This member runs fore and aft along the left of a spraying drone's frame as seen from ahead, so its outside faces −X, with cables and a hose inside it. Measured from its centre, Y toward the tail and Z up, corner blocks meet its ends at Y ±226 with spigots 50 mm long, 23.8 mm wide and 43.8 mm high, and M5 screws enter them from outside at Y ±206, Z ±16. M4 screws hold tank retainers outside at Y −91 and 37, Z ±16; an arm clip outside at (−140.5, 14.4) and (−153.2, 17.0); a battery guide inside at Y 164, Z ±16; and, on top along the middle, load cells at Y −126, −78, 28 and 76 and a battery lock at 148 and 172. Leads of 3 mm enter from above at Y −102 and 52, an 8 mm hose and a 4 mm lead from below at Y 0 and 24. Lift bends it with up to 425 N m amid fertiliser spray; 400 a year.

The spigots and the cables both call for a hollow rectangle, so I use 6061-T6 box tube, 30 × 50 mm with a 3 mm wall. Its 24 × 44 mm inside fits the spigots with 0.2 mm of play for the bond. It is sawn to 452 mm, drilled and anodised against fertiliser.

The weakest place is the 12 mm hose hole in the bottom wall at mid-length. The section modulus there is about 4,370 mm³, so 425 N m gives 97 MPa, against a yield of about 276 MPa.

A 3 mm wall would give an M4 screw only four threads. The fittings' holes are therefore 6 mm, for rivet nuts. The M5 screws pass through 5.5 mm clearance holes into the spigots. The hose hole and the 8 mm lead hole below leave room for rubber grommets, and the load cells' leads drop through 6 mm holes.

CAD program (build123d, mm):

```python
"""Left beam."""

from math import atan2, cos, degrees, radians, sin
from build123d import *

ARM_Z = 566  # height of the arms' and the beams' middle
ROOT_X, ROOT_Y = 205, 276  # where an arm leaves its corner
SWEEP = 36.5  # of an arm from abeam
ROLL = 14  # of a hinge about its arm: nose arms fold down, tail arms up
FOLD = 126
ARMS = [("nose", 1), ("nose", -1), ("tail", 1), ("tail", -1)]  # end and side
WAY = {"nose": -1, "tail": 1}
CLEAR = {3: 3.4, 4: 4.5, 5: 5.5, 6: 6.6, 8: 8.4}
BEAM_W, BEAM_H, BEAM_R, BEAM_WALL = 30, 50, 2, 3
BEAM_END = 226
BOLT_Z = 16  # screws in a beam lie above and below its cables
RIVET_NUT_D = 6
LEAD_PORT_D = 8
BEAM_SCREW_Y = 206
HOSE_PORT_Y = 0
HOSE_PORT_D = 12
PUMP_LEAD_Y = 24
FORK_BASE = 11
FORK_NECK = {"nose": 14, "tail": 0}
TONGUE_BACK = 14
PIN_OFFSET = 30
PIN_AT = {end: neck + FORK_BASE + TONGUE_BACK for end, neck in FORK_NECK.items()}
CELL_Y = (-102, 52)
CELL_SCREW_PITCH = 48
CELL_LEAD_D = 6
RETAINER_Y = (-91, 37)
CLIP_Y = -150
CLIP_BOLTS = [(6.5, 16), (-6.5, 16)]
PLUNGER_Y = 160
PLUNGER_PITCH = 24
GUIDE_BOLT_Y = 164


def polar(r, angle):
    return r * cos(radians(angle)), r * sin(radians(angle))


def toward(at, way):
    """A place whose Z points along way."""
    return Plane(origin=at, z_dir=way).location


def rod(at, way, d, length, mode=Mode.ADD):
    with Locations(toward(at, way)):
        Cylinder(d / 2, length, align=(Align.CENTER, Align.CENTER, Align.MIN), mode=mode)


def hole(at, way, d, depth):
    rod(at, way, d, depth, Mode.SUBTRACT)


def inward(arm):
    """+1 if the middle of the body lies to the left of the arm."""
    end, side = ARMS[arm]
    return -side * WAY[end]


def arm_frame(arm):
    end, side = ARMS[arm]
    heading = WAY[end] * SWEEP
    return Pos(side * ROOT_X, WAY[end] * ROOT_Y, ARM_Z) * Rot(0, 0, heading if side > 0 else 180 - heading)


def hinge_roll(arm):
    return -ARMS[arm][1] * ROLL + (0 if inward(arm) > 0 else 180)


def hinge_frame(arm):
    """X along the arm from the pin, Y toward the side to which it folds."""
    return arm_frame(arm) * Rot(hinge_roll(arm), 0, 0) * Pos(PIN_AT[ARMS[arm][0]], 0, 0)


def point(frame, *at):
    return (frame * Pos(*at)).position


def direction(frame, *way):
    return point(frame, *way) - frame.position


def folded_axis():
    """Where the folded right nose arm passes its clip, and how steeply."""
    frame = hinge_frame(0) * Pos(0, PIN_OFFSET, 0) * Rot(0, 0, FOLD) * Pos(0, -PIN_OFFSET, 0)
    start, way = frame.position, direction(frame, 1, 0, 0)
    slope = degrees(atan2(way.Z, way.Y))
    square = Vector(0, *polar(1, slope))
    seat = Vector(ROOT_X, CLIP_Y, ARM_Z)
    centre = start + way * ((seat - start).dot(square) / way.dot(square)) - seat
    return centre.X, centre.dot(Vector(0, *polar(1, slope + 90))), slope


CLIP_OUT, CLIP_DOWN, CLIP_SLOPE = folded_axis()


def clip_frame(side):
    return Pos(side * ROOT_X, CLIP_Y, ARM_Z) * Rot(CLIP_SLOPE, 0, 0) * Rot(0, 0, 0 if side > 0 else 180)


def beam_bolts(side):
    """Face, Y and height of the rivet nuts in a side beam: clip and retainers outside, battery guide inside."""
    clip = [point(clip_frame(1), 0, side * y, z) for y, z in CLIP_BOLTS]
    return [*[(side, p.Y, p.Z - ARM_Z) for p in clip], *[(side if y in RETAINER_Y else -side, y, z) for y in (*RETAINER_Y, GUIDE_BOLT_Y) for z in (BOLT_Z, -BOLT_Z)]]


TOP_BOLTS = [y + way * pitch / 2 for y, pitch in (*[(y, CELL_SCREW_PITCH) for y in CELL_Y], (PLUNGER_Y, PLUNGER_PITCH)) for way in (1, -1)]  # load cells and plunger


def box_tube(plane, length):
    with BuildSketch(plane) as section:
        RectangleRounded(BEAM_W, BEAM_H, BEAM_R)
        Rectangle(BEAM_W - 2 * BEAM_WALL, BEAM_H - 2 * BEAM_WALL, mode=Mode.SUBTRACT)
    extrude(section.sketch, length / 2, both=True)


side = -1

with BuildPart() as beam:
    box_tube(Plane.XZ, 2 * BEAM_END)
    for face, y, z in beam_bolts(side):
        hole((face * BEAM_W / 2, y, z), (-face, 0, 0), RIVET_NUT_D, BEAM_WALL)
    for y in (BEAM_SCREW_Y, -BEAM_SCREW_Y):
        for z in (BOLT_Z, -BOLT_Z):
            hole((side * BEAM_W / 2, y, z), (-side, 0, 0), CLEAR[5], BEAM_WALL)
    for y in CELL_Y:
        hole((0, y, BEAM_H / 2), (0, 0, -1), CELL_LEAD_D, BEAM_WALL)  # load cell's lead
    for y in TOP_BOLTS:
        hole((0, y, BEAM_H / 2), (0, 0, -1), RIVET_NUT_D, BEAM_WALL)
    hole((0, HOSE_PORT_Y, -BEAM_H / 2), (0, 0, 1), HOSE_PORT_D, BEAM_WALL)
    hole((0, PUMP_LEAD_Y, -BEAM_H / 2), (0, 0, 1), LEAD_PORT_D, BEAM_WALL)

result = beam.part
```
